The side edges of a robot's body shells would flap if nothing held them. At hip height a steel finger waits on the mast, and the shell's edge should slide onto it. x is sideways from the mast's middle, y is the distance from the seam into the shell, z is height.

- Finger: 4 thick at z 520, 8 wide at x 165, pointing along y, with a rounded end at y 30.
- Shell: ABS, 3 mm, its edge at y 0.5. The inner face lies at x 181 by the edge and at x 175 at y 53, and leans inward by about 0.23 mm per mm of height.
- The shell is pushed on along y, blind, by one person.
- Seams are set elsewhere, so leave play here.
- Sideways push: 190 N.
- No screws, and nothing visible outside.
- 120 a year, two to a robot.

Nobody can see the finger while fitting the shell, so the part is a slot with a chamfered mouth that finds it. The slot is 9 x 6 for a finger of 8 x 4: half a millimetre each way sideways and one in height, so it steadies the edge without fighting the seams.

The slot runs from y 12 to 34, so the finger enters by 18 mm. About 14 of that is straight, and 190 N on 14 x 4 mm is 3.4 MPa, little for PA12. The wall on the mast's side is 3.5 thick, and 5 mm stand above and below the slot.

The block grows out of a 2.5 mm pad, 36 high and from y 3 to 53, that follows the shell's leaning curve at a 0.15 mm glue gap. That surface is awkward to machine and the numbers are small, so it is printed in nylon powder.

The part in CadQuery (millimetres):

```python
"""Hip socket."""

import functools
import math
import cadquery as cq

BOND = 0.15  # glue line on formed faces
HIP_STAY = (520, 165)
STAY_T = 4
FINGER = (8, 60)
RIB_T = 2.5
TORSO = [(190, 220, 213, 3), (300, 216, 210, 2.9), (370, 213, 204, 2.8), (435, 204, 196, 2.7), (500, 189, 185, 2.6), (565, 174, 171, 2.6), (635, 163, 155, 2.6),
         (700, 154, 140, 2.6), (760, 151, 130, 2.6), (840, 151, 127, 2.6), (960, 151, 127, 2.6), (1020, 157, 126, 2.6), (1080, 166, 123, 2.6), (1145, 176, 113, 2.6),
         (1176, 179, 104, 2.6), (1191, 176, 98, 2.55), (1205, 167, 91, 2.5), (1220, 152, 82, 2.4), (1234, 129, 72, 2.3), (1248, 99, 60, 2.2), (1262, 62, 43, 2.1), (1270, 38, 31, 2)]
WALL, LEAN = 3, 0.055  # lean: the draft where the shells part


def through(rows, u):
    """The row at u, on curves that pass through all rows and never overshoot them."""
    k = max(0, min(len(rows) - 2, sum(r[0] <= u for r in rows) - 1))

    def rate(j, i):
        j = max(0, min(len(rows) - 2, j))
        return (rows[j + 1][i] - rows[j][i]) / (rows[j + 1][0] - rows[j][0])

    def slope(j, i):
        p, q = rate(j - 1, i), rate(j, i)
        return 2 * p * q / (p + q) if p * q > 0 else 0

    h = rows[k + 1][0] - rows[k][0]
    t = (u - rows[k][0]) / h
    return [(1 + 2 * t) * (1 - t) ** 2 * rows[k][i] + t * (1 - t) ** 2 * h * slope(k, i) + t * t * (3 - 2 * t) * rows[k + 1][i] + t * t * (t - 1) * h * slope(k + 1, i) for i in range(1, len(rows[0]))]


@functools.cache
def girth(z):
    return through(TORSO, z)


def skin(turn, z):
    """The point of the body's skin at that height, turned so far from +x toward +y."""
    a, b, n = girth(z)
    c, s = math.cos(turn), math.sin(turn)
    r = (abs(c) ** n + abs(s) ** n) ** (1 / n)
    y = b * s / r
    return cq.Vector((a - LEAN * y) * c / r, y, z)


def under(turn, z, depth):
    """The point at height z that lies depth under the skin, measured square to it."""

    def sunk(h):
        p = skin(turn, h)
        return p - (skin(turn + 1e-4, h) - p).cross(skin(turn, h + 0.05) - p).normalized() * depth

    h = z
    for _ in range(3):
        p = sunk(h)
        h += (z - p.z) * 0.1 / (sunk(h + 0.1).z - p.z)
    p = sunk(h)
    return p.x, p.y, z


def levels(low, high, step):
    """Heights at even steps along the outline: a loft through uneven sections bulges."""
    run, heights = [0], [low + (high - low) * k / 400 for k in range(401)]
    for p, q in zip(heights, heights[1:]):
        run.append(run[-1] + math.hypot(q - p, 1.5 * (girth(q)[0] - girth(p)[0])))
    count = max(round(run[-1] / step), 4)
    return [through(list(zip(run, heights)), run[-1] * k / count)[0] for k in range(count + 1)]


def section(points):
    points = [cq.Vector(*p) for p in points]
    spline = cq.Edge.makeSpline(points, parameters=[float(k) for k in range(len(points))])
    return cq.Wire.assembleEdges([spline, cq.Edge.makeLine(points[-1], points[0])])


def half_section(z, depth):
    return [(x, y if 0 < k < 24 else 0, z) for k in range(25) for x, y, _ in [under(math.pi * k / 24, z, depth)]]


def half_body(low, high, step, depth):
    """The half of the body toward +y."""
    return cq.Solid.makeLoft([section(half_section(z, depth)) for z in levels(low, high, step)])


def stay_socket(stay):
    """A pad bonded into a shell's side edge; its slot slides over the finger of a stay."""
    z, x = stay
    block = cq.Workplane("XY").box(30, 22, 16, centered=(False, False, True)).translate((x - FINGER[0], 12, z))
    slot = cq.Workplane("XY").box(FINGER[0] + 1, 22, STAY_T + 2, centered=(True, False, True)).translate((x, 12, z))
    return (
        cq.Workplane("XY")
        .box(40, 50, 36, centered=(False, False, True))
        .translate((x - 12, 3, z))
        .cut(cq.Workplane(obj=half_body(z - 28, z + 28, 10, WALL + BOND + RIB_T)))
        .union(block)
        .intersect(cq.Workplane(obj=half_body(z - 26, z + 26, 10, WALL + BOND)))
        .cut(slot)
        .edges(cq.selectors.BoxSelector((x - 5, 11.9, z - 3.5), (x + 5, 12.1, z + 3.5), boundingbox=True))
        .chamfer(1)
    )


result = stay_socket(HIP_STAY)
```
